A wheeled wall-cutting machine has a mast on its base and a shelf for winch and controls behind it. Two of these posts hold up the rear of the shelf and brace the mast.

- Take the top of the base's rear cross tube as zero. That tube is 44 mm wide, with a 1.2 mm wall and 2 mm corner radii.
- The shelf's side tube, 28.6 mm square with 3.5 mm corner radii, has its underside at 759.2 mm.
- Both neighbours are mild steel, and the whole frame is joined for good and then coated.
- When the cutter pulls sideways with 300 N, it twists the frame. Each post then takes 450 N sideways at its top, with both ends held rigidly.
- Used outdoors and on wet sites.
- 400 a year.

The post is a column with both ends held, so the 450 N bends it most at its ends: 450 x 756 / 2 = 170 N m. I take square tube of 28.6 mm, the same width as the side tube above it, so the faces run flush. Along the sides the weld has to fill the gap under the side tube's rounded corners. With a 1 mm wall its section modulus is about 944 mm³, which gives 180 MPa against the 235 MPa at which S235 yields. The cross tube's flat is only 1.2 mm thick and yields at about 57 N m, a third of the 170 N m, so a tube set straight on it would not be held rigidly at its foot. I therefore weld a 3 mm plate of S235 under the tube, 42 mm wide and 60 mm along the cross tube. It reaches the cross tube's side walls and is welded down all round. At 2.5 times the flat's thickness it yields at 6.25 times the moment, about 356 N m, which is twice what the foot takes. It leaves almost 7 mm on either side of the tube for the weld.

The tube is sawn square to 756.2 mm, which with the plate makes 759.2 mm, and needs no other shaping. Both ends are shut by welding, so a 3 mm hole near the foot lets the hot air out. Left open, it would also let in rain, which could stand 24 mm deep on the bare steel inside, so the hole is closed with sealant after coating. S235 welds readily to its neighbours and is powder coated with them.

CAD program (CadQuery, mm):

```python
"""Rear post."""

import cadquery as cq

FLAT_H = 22.225
SQUARE = 28.575
TUBE_WALL = 1.0
TUBE_R = 2
VENT = 3  # lets the air out of a tube that is welded shut; sealed after coating
FOOT_L, FOOT_W, FOOT_T = 60, 42, 3  # plate that takes the foot's moment to the cross tube's side walls
CASTOR_H = 128
BASE_TOP = CASTOR_H + FLAT_H
SHELF_TOP = 938


def tube(wide, high, length, wall=TUBE_WALL, radius=TUBE_R):
    outer = cq.Workplane("XY").rect(wide, high).extrude(length).edges("|Z").fillet(radius)
    inner = (
        cq.Workplane("XY")
        .rect(wide - 2 * wall, high - 2 * wall)
        .extrude(length)
        .edges("|Z")
        .fillet(radius - wall)
    )
    return outer.cut(inner)


post = cq.Workplane("XY").box(FOOT_L, FOOT_W, FOOT_T, centered=(True, True, False))
post = post.union(tube(SQUARE, SQUARE, SHELF_TOP - SQUARE - BASE_TOP - FOOT_T).translate((0, 0, FOOT_T)))

vent = cq.Workplane("XZ", origin=(0, SQUARE / 2, SQUARE)).circle(VENT / 2).extrude(2 * TUBE_WALL)
post = post.cut(vent)

result = post
```
